Cover one side of a ceiling-hung water cannon over a public hall: clean-looking, light, removable sideways from a platform. 300 a year.

Datum: pan axis x = y = 0, tilt axis at x = −98, z = 0. Our side is −y; an opposite half meets us at y = 0.
- Frame: upright face at y = −149, M4 threads at x = −4 and 90, z = −46 and −16.
- Fixed inlet neck, radius 49, passes up through the top; we turn round it. Stay below z = 140.
- Barrel, radius 35, swings in the middle plane from 30 degrees up to straight down. Cables tied beside it reach y = −40.7.
- A water bend beside the tilt axis reaches y = −141.
- A camera on the barrel swings past outside, no nearer than 100 mm to the tilt axis.
- Below, a deck fills x = −58 to 184.5, y to −130, z = −90 to −82.

Indoor, 4 to 45 °C.

For 300 large covers a year, a forming tool is far cheaper than an injection mould. The shell is vacuum-formed from ASA sheet to a mean wall of 3 mm, then routed. It comes off its tool along y, so the walls have 1 degree of draft and the outer edges a radius of 8.

A stepped box covers the body. Round the tilt axis it grows a lobe of radius 90, 91 at the seam: round, because the camera swings past it, no nearer than 100. Its end is domed to y = −150, over the water bend.

The slot for the barrel is 84 mm wide across both halves, 1.3 mm clear of the tied cables. It opens further below the axis than above, as the barrel's travel does. The top hole, radius 52, turns round the neck with 3 mm of room, and the bottom is cut away round the deck.

Each half ends 0.8 mm short of the middle, so both seat on the frame before their rims meet. The 5 mm screw holes let the plastic grow with heat.

CAD program (build123d, mm):

```python
"""Near shell."""

import functools
import math
from build123d import *

TILT_AHEAD = 98
WALL, SHELL_SIDE, SHELL_DRAFT, SHELL_EDGE = 3, 152, 1, 8
SEAM = 0.8  # each half stops so far from the middle, so that both seat on the tray before their rims meet
SHELL_FRONT, SHELL_REAR, SHELL_BOTTOM, SHELL_TOP, SHELL_STEP = -75, 182, -89, 125, (120, 87)
LOBE_R, LOBE_APART, LOBE_DRAFT, LOBE_BLEND, SLOT_HALF, SLOT_TOP, SLOT_CORNER = 90, 60, 1.2, 4, 42, -146, 25
SHELL_BOLTS = [(x, z) for x in (-4, 90) for z in (-46, -16)]
NECK_HOLE_R, SHELL_HOLE = 52, 5
BOX_TOP = -85
BOX_FLANGE = (-58, 184.5, 130, 8)
TRAY_THICK = 3
TRAY_TOP = BOX_TOP + TRAY_THICK
TOP_DOWN = (Align.CENTER, Align.CENTER, Align.MAX)


def outline(corners, plane=Plane.XY):
    with BuildSketch(plane) as sketch:
        with BuildLine():
            Polyline(*[c[:2] for c in corners], close=True)
        make_face()
        for x, y, size in (c for c in corners if len(c) == 3):
            corner = sketch.vertices().sort_by_distance((x, y, 0))[0]
            fillet(corner, size) if size > 0 else chamfer(corner, -size)
    return sketch.sketch


def holes(places, d, depth):
    with Locations(*places):
        Cylinder(d / 2, depth, align=TOP_DOWN, mode=Mode.SUBTRACT)


def shell_section(y, inset):
    g = (SHELL_SIDE - y) * math.tan(math.radians(SHELL_DRAFT)) - inset
    (step_x, step_z), front, rear, bottom, top = SHELL_STEP, SHELL_FRONT - g, SHELL_REAR + g, SHELL_BOTTOM - g, SHELL_TOP + g
    return outline([(front, bottom, 10 + g), (rear, bottom, 10 + g), (rear, step_z + g, 22 + g), (step_x + g, step_z + g, 7 - g), (step_x + g, top, 18 + g), (front, top, 12 + g)], Plane.XZ.offset(y))


@functools.cache
def shell_shape(inset, start):
    """The near half of the upper shell as a solid: a stepped box with a lobe round the tilt axis."""
    with BuildPart() as part:
        loft([shell_section(start, inset), shell_section(SHELL_SIDE - inset, inset)], ruled=True)
        fillet(part.faces().sort_by(Axis.Y)[0].edges(), SHELL_EDGE - inset)
        r = LOBE_R - inset
        with BuildSketch():
            with BuildLine():
                Polyline((r - TILT_AHEAD, -LOBE_APART), (r - TILT_AHEAD + (LOBE_APART - start) * math.tan(math.radians(LOBE_DRAFT)), -start), (-TILT_AHEAD, -start), (-TILT_AHEAD, -LOBE_APART - r))
                CenterArc((-TILT_AHEAD, -LOBE_APART), r, 270, 90)
            make_face()
        revolve(axis=Axis((-TILT_AHEAD, 0, 0), (0, 1, 0)))
        fillet([e for e in part.edges(Select.NEW) if (e @ 0.5).Y < -start - 1], LOBE_BLEND + inset)
    return part.part


SLOT_FRONT, OPENING_TOP, OPENING_CORNER = -TILT_AHEAD - LOBE_R - 25, TRAY_TOP + 0.5, 9
UPPER_SLOT, LOWER_SLOT = ([(SLOT_FRONT, -SLOT_HALF, 9), (x, -SLOT_HALF, r), (x, SLOT_HALF, r), (SLOT_FRONT, SLOT_HALF, 9)] for x, r in ((SLOT_TOP, SLOT_CORNER), (BOX_FLANGE[0] + 10, 9)))
BOTTOM_OPENING = [(BOX_FLANGE[0] - 1, -BOX_FLANGE[2] - 1, OPENING_CORNER), (BOX_FLANGE[1] + 15, -BOX_FLANGE[2] - 1, OPENING_CORNER), (BOX_FLANGE[1] + 15, BOX_FLANGE[2] + 1, OPENING_CORNER),
                  (BOX_FLANGE[0] - 1, BOX_FLANGE[2] + 1, OPENING_CORNER)]
SHELL_HOLES = [Pos(x, -SHELL_SIDE, z) * Rot(90, 0, 0) for x, z in SHELL_BOLTS]


@functools.cache
def make_near_shell():
    with BuildPart() as part:
        add(shell_shape(0, SEAM))
        add(shell_shape(WALL, -2), mode=Mode.SUBTRACT)
        extrude(outline(UPPER_SLOT), LOBE_R + 10, (0, 0, 1), mode=Mode.SUBTRACT)
        extrude(outline(LOWER_SLOT), LOBE_R + 10, (0, 0, -1), mode=Mode.SUBTRACT)
        extrude(outline(BOTTOM_OPENING, Plane.XY.offset(OPENING_TOP)), 20, (0, 0, -1), mode=Mode.SUBTRACT)
        holes([Pos(0, 0, SHELL_TOP + 5)], 2 * NECK_HOLE_R, 12)
        holes(SHELL_HOLES, SHELL_HOLE, WALL + 1)
    return part.part


result = make_near_shell()
```
